Design the short link between the two shoulder joints of a wearable arm controller. It runs straight out sideways from the turning hub of the first joint to the hinge of the second.

Positions are from the end at the hub:
- Overall length 42 mm, between the faces of its neighbours.
- The hub's spigot, 11.96 mm in diameter, enters 15 mm. Its 4 mm cross pin lies at 7 mm.
- The hinge's spigot, of the same diameter, enters 20 mm from the far end. Its 4 mm cross pin lies at 32 mm.
- Seen along the link, the hub's pin is turned 45° from the hinge's pin: one way on the right arm, the other way on the left.
- Either 29 Nm of twist or 31 Nm of bending, when the hand is caught.
- 40 a year, half for each side.

Drawn 6061-T6 tube is nearly the part already. It is sawn, reamed to 12 mm for the spigots and cross-drilled in a jig, then anodised.

Left and right differ only in the hub pin's angle. Drilling both holes at 7 mm, square to each other, makes one tube for either arm, but that is now the weakest section. With a 16 mm outside and four openings in a 2 mm wall, 1,415 mm⁴ remain: 31 Nm × 8 mm / 1,415 mm⁴ = 175 MPa, against a yield of about 276.

Twist decides the wall. The pin pushes on each side with 29 Nm / 14 mm = 2,070 N, over 4 × 2 mm, or 259 MPa. A 1.5 mm wall would pass the yield stress and let the holes stretch, which would show as play in the measured angle.

CAD program (build123d, mm):

```python
"""Shoulder tube."""

import math
from typing import NamedTuple
from build123d import *

RIGHT, LEFT = -1, 1  # the sign of x on the wearer's sides
SIDE = {RIGHT: "right", LEFT: "left"}
SHOULDER_X = 272
AXES = ("shoulder flexion", "shoulder abduction", "upper arm roll", "elbow", "forearm roll", "wrist deviation", "wrist flexion")
RANGES = ((-90, 180), (-30, 130), (-90, 90), (0, 135), (-90, 90), (-45, 45), (-75, 75))  # from a hanging arm, palm inward
MIDDLE = [(high + low) / 2 for low, high in RANGES]


class Cartridge(NamedTuple):
    """A measured joint. z runs from the housing's face through two bearings to the magnet and the encoder board."""

    shaft: float
    seat: float
    width: float  # of one bearing
    spread: float  # between the two
    ring: float  # over an inner ring
    land: float  # over what bears on it
    lip: float
    lip_bore: float
    gap: float  # between the two links
    pilot: float  # the seat's length behind the bearings, which centres the sensor carrier
    head: float
    head_height: float
    end: float  # of the axle
    flat: float  # from the axis
    flat_ends: tuple
    screw: float
    thread: float  # depth
    stop_pins: tuple  # their angles: a pin lies opposite another pin or the hub's dog, so that the stop puts no side load on the bearings
    stop_pin: float
    pin_length: float
    stop_radius: float
    stop_depth: float
    pod: float  # height of the sensor's case and cover
    pod_seat: float  # and of the seat of their screws

    stack = property(lambda c: c.lip + 2 * c.width + c.spread)
    top = property(lambda c: c.stack + c.pilot)
    magnet = property(lambda c: c.stack + c.head_height)
    board = property(lambda c: c.magnet + AIR_GAP + CHIP_HEIGHT)
    cable = property(lambda c: c.board + THIN_BOARD + SH_AXIS)
    cover = property(lambda c: c.top + c.pod)
    screw_seat = property(lambda c: c.top + c.pod_seat)
    stop_top = property(lambda c: c.stop_depth - STOP_ROOM)
    pin_foot = property(lambda c: c.stop_top - c.pin_length)


LARGE = Cartridge(shaft=12, seat=21, width=5, spread=10, ring=14.9, land=14, lip=1.5, lip_bore=19, gap=1, pilot=2, head=10.4, head_height=4.8, end=-8, flat=5.3, flat_ends=(-8, -3),
                  screw=4, thread=9, stop_pins=(0, 180), stop_pin=3, pin_length=12, stop_radius=13.25, stop_depth=4, pod=11, pod_seat=9)  # bearings 6801
STOP_ROOM = 0.5
AIR_GAP, CHIP_HEIGHT = 1, 1.2
HUB_CROSS_PIN = 4
THIN_BOARD = 1.0
SH_AXIS = 1.5
SLIDE_X = 190
COLLAR_H = 10
HUB_PIN = 12
HUB_FACE = LARGE.gap + COLLAR_H
SPIGOT_D = 12
SPIGOT_PIN = 10
NECK_L = 5
ROD_D = 16
SHOULDER_NECK = 24
SHOULDER_TUBE = SHOULDER_X - SHOULDER_NECK - SLIDE_X - HUB_FACE - NECK_L
CUT = Mode.SUBTRACT


def slab(sketch, start, end, plane=Plane.XY, mode=Mode.ADD):
    """Extrudes a sketch from one height over the plane to another."""
    extrude(plane.offset(start) * sketch, amount=end - start, dir=plane.z_dir, mode=mode)


def boss(d, start, end, at=((0, 0),), plane=Plane.XY, mode=Mode.ADD):
    slab(discs(d, at), start, end, plane, mode)


def bore(d, start, end, at=((0, 0),), plane=Plane.XY):
    boss(d, start, end, at, plane, CUT)


def discs(d, at=((0, 0),)):
    with BuildSketch() as sketch:
        with Locations(*at):
            Circle(d / 2)
    return sketch.sketch


def polar(radius, angle, centre=(0, 0)):
    return (centre[0] + radius * math.cos(math.radians(angle)), centre[1] + radius * math.sin(math.radians(angle)))


def radial(angle, z):
    """A plane through the z axis at height z, its normal pointing outward at that angle."""
    return Plane((0, 0, z), x_dir=(0, 0, 1), z_dir=(*polar(1, angle), 0))


def hub_pin_angles(axis):
    """The cross holes of a tube, which set the hub of either arm at the middle of that axis' range."""
    return sorted({(90 if AXES[axis] == "shoulder flexion" else 0) + side * MIDDLE[axis] for side in SIDE})


with BuildPart() as part:
    boss(ROD_D, 0, SHOULDER_TUBE)
    bore(SPIGOT_D, 0, SHOULDER_TUBE)
    for angle in hub_pin_angles(0):
        bore(HUB_CROSS_PIN, -ROD_D, ROD_D, plane=radial(angle, HUB_PIN - NECK_L))
    bore(HUB_CROSS_PIN, -ROD_D, ROD_D, plane=radial(90, SHOULDER_TUBE - SPIGOT_PIN))

result = part.part
```
